Two of these hold a 10 kg battery down on the floor plate of a mobile robot, yet let it slide out lengthwise for exchange.

- The pack is 200 mm wide and 125 mm high, and stands on runners 1.5 mm thick.
- Slide strips 1.5 mm thick, 26 mm wide and 100 mm long will line the part's inner faces; the pack should then have about 0.5 mm of play.
- The floor plate has tapped M6 holes 116 mm to each side of the pack's centreline.
- Wheel drives begin 132 mm from that centreline.
- On a van bump the pack is thrown up with its own weight, 98 N, shared by two.
- Needed: 400 a year.

A hat folded from one 2 mm galvanised strip does the job without welding or paint. Inside it is 204 mm wide and 128.5 mm high: the pack and its runners, plus 2 mm at each side and on top. The 1.5 mm liners leave the 0.5 mm of play that lets the pack slide.

The strip is 30 mm wide, 4 mm more than the liners. On a bump each strap holds 49 N, 24.5 N a leg. The leg stands 13 mm from its screw, so the foot sees 24.5 x 13 / 15.6 = 20 MPa across the screw hole. The top sees more, as the pack presses on the ends of its liner, 53 mm from the legs: 24.5 x 53 / 20 = 65 MPa, still low for this steel. The feet are 24 mm long and end 126 mm from the centreline, 6 mm short of the wheel drives. Each has one 6.6 mm hole.

The part in build123d (millimetres):

```python
"""Battery strap."""

from build123d import *

CLEAR = {3: 3.4, 4: 4.5, 5: 5.5, 6: 6.6, 8: 9, 10: 10.5}  # clearance holes
SHEET = 2
BATTERY = (240, 200, 125)
BATTERY_PLAY = 2
RUNNER = (480, 12, 1.5)
STRAP_W = 30
STRAP_FOOT = 24
STRAP_SCREW = 116
STRAP_H = RUNNER[2] + BATTERY[2] + BATTERY_PLAY


def bent(points, t):
    """The section of bent sheet that lies to the left of a line through points."""
    line = [Vector(p) for p in points]
    normals = [Vector(a.Y - b.Y, b.X - a.X).normalized() for a, b in zip(line, line[1:])]
    turns = list(zip([normals[0], *normals], [*normals, normals[-1]]))
    other = [p + (a + b) * (t / (1 + a.dot(b))) for p, (a, b) in zip(line, turns)]
    with BuildSketch() as section:
        with BuildLine():
            Polyline(*line, *reversed(other), close=True)
        make_face()
        for p, q, (a, b) in list(zip(line, other, turns))[1:-1]:
            outer, inner = (p, q) if a.cross(b).Z > 0 else (q, p)
            fillet(section.vertices().sort_by_distance(inner)[0], t)
            fillet(section.vertices().sort_by_distance(outer)[0], 2 * t)
    return section.sketch


x, top = BATTERY[1] / 2 + BATTERY_PLAY, STRAP_H
with BuildPart() as strap:
    extrude(Plane.XZ * bent([(-x - STRAP_FOOT, 0), (-x, 0), (-x, top), (x, top), (x, 0), (x + STRAP_FOOT, 0)], SHEET), STRAP_W / 2, both=True)
    with Locations((-STRAP_SCREW, 0, SHEET), (STRAP_SCREW, 0, SHEET)):
        Hole(CLEAR[6] / 2)

result = strap.part
```
